Once pushed into its housing, a copper pin contact must click and then never pull out, and this part does the locking. It sits in a seat round the pin, 3.6 mm in diameter and 6.1 mm long, between 45 degree steps up to 4.0 mm. Measured from the seat's front end, the housing's square shoulder lies at 4.8 mm when the contact is home. Ahead of the shoulder there is a room of 5.4 mm diameter; behind it runs a 4.2 mm neck, 7.7 mm long, through which pin and part arrive from the rear. A cable pull of 50 N goes from the pin's front step through the part to the shoulder. It carries no current. Temperatures reach 115 °C, and 5 million are used a year.

The part must flatten to pass a 4.2 mm neck and then stand proud of it, so it needs spring steel. It is a ring of 0.15 mm stainless 301 strip, stamped and curled, with four lances that point rearward. Each lance is an arc of 13 mm radius over 17 degrees. Lying flat in the neck it is strained by 0.15 / (2 x 13.1) = 0.57%, within what hard strip springs back from.

Free, the lance ends stand about 0.4 mm beyond the neck's edge, so the strip's full thickness meets the shoulder. They stop about 0.3 mm short of it, which leaves room to click out. The lances are 1.3 mm wide. Flat on the pin, their corners reach a radius of 2.06 mm in a neck of 2.1 mm; at 1.7 mm wide they would reach 2.13 mm and jam.

Under load the pin's sloping step tries to spread the ring, so its seam is laser-welded once it is in the seat.

The model, in OpenSCAD:

```openscad
// Retaining sleeve.

$fn = 96;

CLIP_L = 6;
CLIP_T = 0.15;
CLIP_R = 1.8;
LANCES = 4;
LANCE_X = 0.6;
LANCE_W = 1.3;
LANCE_GAP = 0.18;
LANCE_R = 13;    // long and low, so that they take no set
LANCE_ARC = 17;
LANCE_L = (LANCE_R + CLIP_T / 2) * LANCE_ARC * PI / 180;
LANCE_ROLLS = [for (i = [0 : LANCES - 1]) 360 * (i + 0.5) / LANCES];
LANCE_STEPS = 24;

eps = 0.001;

// The plain sleeve, along X.
module sleeve() {
    rotate([0, 90, 0])
        difference() {
            cylinder(r = CLIP_R + CLIP_T, h = CLIP_L);
            translate([0, 0, -1])
                cylinder(r = CLIP_R, h = CLIP_L + 2);
        }
}

// What is cut out of the sleeve for the lance on top.
module lance_window() {
    translate([LANCE_X, -LANCE_W / 2 - LANCE_GAP, -0.5])
        cube([LANCE_L + LANCE_GAP, LANCE_W + 2 * LANCE_GAP, 1]);
}

// A lance, its underside leaving z = 0 at the root.
module lance() {
    outer = LANCE_R + CLIP_T;
    angles = [for (i = [0 : LANCE_STEPS]) LANCE_ARC * i / LANCE_STEPS];
    underside = [for (a = angles) [outer * sin(a), outer * (1 - cos(a))]];
    top = [for (i = [LANCE_STEPS : -1 : 0])
        [LANCE_R * sin(angles[i]), outer - LANCE_R * cos(angles[i])]];

    // The root runs into the sleeve by eps
    translate([LANCE_X, 0, 0])
        rotate([90, 0, 0])
            linear_extrude(height = LANCE_W, center = true)
                polygon(concat([[-eps, 0]], underside, top, [[-eps, CLIP_T]]));
}

// Drawn closed, as laser-welded in the seat. The seam runs along the bottom, midway between two lances;
// the pin is a rolled tube, and its own seam is on top
module clip() {
    difference() {
        sleeve();
        for (roll = LANCE_ROLLS)
            rotate([roll, 0, 0])
                translate([0, 0, CLIP_R])
                    lance_window();
    }
    for (roll = LANCE_ROLLS)
        rotate([roll, 0, 0])
            translate([0, 0, CLIP_R])
                lance();
}

clip();
```
